Design the drive shaft of a piston pump that takes 180 N m at up to 2,600 rpm. All stations count from the pump's mounting face, positive into the pump. An engine coupling drives the end from -41 to -16 through an ANSI B92.1 spline: 13 teeth, 16/32 pitch, 30°, 22 mm outside. A 35 mm lip seal runs between -2 and 4. The front taper roller bearing, bore 35, sits from 9 to 27 and is pressed on from the drive end; the rear one, bore 20, sits from 149 to 164 against a 1 mm shim and must slide off by hand. Between them a barrel with an 18-tooth spline of the same pitch, 30.6 mm across its spaces, starts at 65 and needs 20 mm of full teeth. It brings a side load of 8.3 kN at station 72. A ball guide with the same spline slides on the shaft between 58 and 64, and needs full teeth there too. The pump's oil wets everything behind the seal. Yearly need: 6,000.

Torque and a turning side load together call for 42CrMo4, turned, hobbed at the barrel's spline, shaped at the drive spline, induction hardened and ground on seats and seal track.

The thinnest place is the 18 mm neck behind the drive spline. It lies just under the teeth's 18.3 mm root, so the shaper's cutter runs out freely, and it sees 16 × 180 N m / (π × 18³) = 157 MPa in shear. A hob won't do here: to cut full teeth up to -16, one of 50 mm would cut into the seal track as far as station 2.6. Behind the front bearing the shaft is 26 mm, again just under the root of the barrel's spline. Under that spline the side load bends it by about 270 N m, or 155 MPa.

The seal track is ground to 34.9 mm, so the front bearing passes over it before it grips its seat, which is 0.02 mm over 35. A 41 mm collar stops that bearing, with a 0.8 mm fillet at its foot. The rear seat is 0.01 mm under 20, for a sliding fit, and an undercut beside it gives the grinding wheel its run-out. The drive end has an M6 thread.

The part in FreeCAD (millimetres):

```python
"""Shaft."""

from math import acos, cos, degrees, pi, radians, sin, tan
import FreeCAD as App
import Part
from FreeCAD import Vector

FIT = 0.02
MODULE, FLANK, DRIVE_TEETH, BARREL_TEETH = 25.4 / 16, 30, 13, 18
TOOTH_PLAY = 0.06
TIP_X, DRIVE_END_X, LAND_X, DRIVE_D, DRIVE_NECK_D = -41, -16, -4, 22, 18
SPLINE_X, SPLINE_END_X, SPLINE_D, WAIST_D, COLLAR_D, COLLAR_L, SEAT_FILLET = 56, 85, 30, 26, 41, 2, 0.8
TIP_THREAD, TIP_THREAD_L = 6, 14
TRACK_D = 34.9  # within the seal's h11, and the front cone passes it freely
SLIP = 0.01  # the rear cone slides off by hand, for the shim and the rotating group
FRONT_BEARING, REAR_BEARING = (35, 62, 18, 14), (20, 42, 15, 12)  # ISO 355 32007, 32004: bore, outside, width, cup
FRONT_CUP_X, REAR_CUP_X, SHIM_T = 9, 164, 1  # the shim is picked to set the bearings
COLLAR_X, JOURNAL_X = FRONT_CUP_X + FRONT_BEARING[2], REAR_CUP_X - REAR_BEARING[2] - SHIM_T


def polar(r, angle):
    return Vector(r * cos(radians(angle)), r * sin(radians(angle)), 0)


def spline_outline(teeth, inner, outer, play):
    """Involute teeth between two diameters, with a gap on +x; play adds to their thickness, so a negative one thins them."""
    base = MODULE * teeth * cos(radians(FLANK))
    involute = lambda d: tan(acos(base / d)) - acos(base / d)
    flank = [(d / 2, degrees((pi * MODULE / 2 + play) / (MODULE * teeth) + involute(MODULE * teeth) - involute(d)))
             for d in (inner, (inner + outer) / 2, outer)]
    return [[polar(r, 360 * (k + 0.5) / teeth + side * half) for r, half in flank[::-side]] for k in range(teeth) for side in (-1, 1)]


def spline_face(flanks):
    edges = []
    for flank, following in zip(flanks, flanks[1:] + flanks[:1]):
        edges.append(Part.Arc(*flank).toShape())
        edges.append(Part.LineSegment(flank[-1], following[0]).toShape())
    return Part.Face(Part.Wire(edges))


def root_d(teeth):
    return MODULE * (teeth - 1.5)


def circles_at(shape, r, z):
    return [e for e in shape.Edges if isinstance(e.Curve, Part.Circle)
            and abs(e.Curve.Radius - r) < 1e-4 and abs(e.Curve.Center.z - z) < 1e-4]


FRONT_SEAT_R, REAR_SEAT_R = (FRONT_BEARING[0] + FIT) / 2, (REAR_BEARING[0] - SLIP) / 2
RUN_OUT_R, RUN_OUT_FILLET = REAR_SEAT_R - 0.45, 0.5  # undercut for the grinding wheel
SHAFT = [(DRIVE_D / 2 - 1.5, TIP_X), (DRIVE_D / 2, TIP_X + 1.5), (DRIVE_D / 2, DRIVE_END_X), (DRIVE_NECK_D / 2, DRIVE_END_X + 3.5),
         (DRIVE_NECK_D / 2, LAND_X - 4), (FRONT_BEARING[0] / 2 - 1, LAND_X), (TRACK_D / 2, LAND_X + 2),
         (TRACK_D / 2, FRONT_CUP_X - 2), (FRONT_SEAT_R, FRONT_CUP_X - 1),
         (FRONT_SEAT_R, COLLAR_X), (COLLAR_D / 2, COLLAR_X), (COLLAR_D / 2, COLLAR_X + COLLAR_L),
         (WAIST_D / 2 + 2.5, COLLAR_X + COLLAR_L + 1), (WAIST_D / 2, COLLAR_X + COLLAR_L + 7), (WAIST_D / 2, SPLINE_X - 4),
         (SPLINE_D / 2, SPLINE_X), (SPLINE_D / 2, SPLINE_END_X), (WAIST_D / 2, SPLINE_END_X + 4), (WAIST_D / 2, JOURNAL_X),
         (RUN_OUT_R, JOURNAL_X), (RUN_OUT_R, JOURNAL_X + 1), (REAR_SEAT_R, JOURNAL_X + 2.5),
         (REAR_SEAT_R, REAR_CUP_X - 1.5), (REAR_BEARING[0] / 2 - 0.7, REAR_CUP_X)]
SPLINES = [(DRIVE_TEETH, DRIVE_D, TIP_X, DRIVE_END_X + 3.5), (BARREL_TEETH, SPLINE_D, SPLINE_X - 4, SPLINE_END_X + 4)]

outline = [Vector(r, 0, z) for r, z in [(0, TIP_X), *SHAFT, (0, REAR_CUP_X), (0, TIP_X)]]
shaft = Part.Face(Part.makePolygon(outline)).revolve(Vector(0, 0, 0), Vector(0, 0, 1), 360)
shaft = shaft.makeFillet(SEAT_FILLET, circles_at(shaft, FRONT_SEAT_R, COLLAR_X))
shaft = shaft.makeFillet(RUN_OUT_FILLET, circles_at(shaft, RUN_OUT_R, JOURNAL_X))

for teeth, d, start, end in SPLINES:
    spline = spline_face(spline_outline(teeth, root_d(teeth), d + 0.2, -TOOTH_PLAY))
    spline.translate(Vector(0, 0, start))
    spaces = Part.makeCylinder(d / 2 + 1, end - start, Vector(0, 0, start))
    spaces = spaces.cut(spline.extrude(Vector(0, 0, end - start)))
    shaft = shaft.cut(spaces)

tip = Vector(0, 0, TIP_X)
shaft = shaft.cut(Part.makeCylinder(TIP_THREAD / 2, TIP_THREAD_L, tip))
shaft = shaft.cut(Part.makeCylinder(2.5, TIP_THREAD_L + 3, tip))

result = shaft.removeSplitter()
Part.show(result)
```
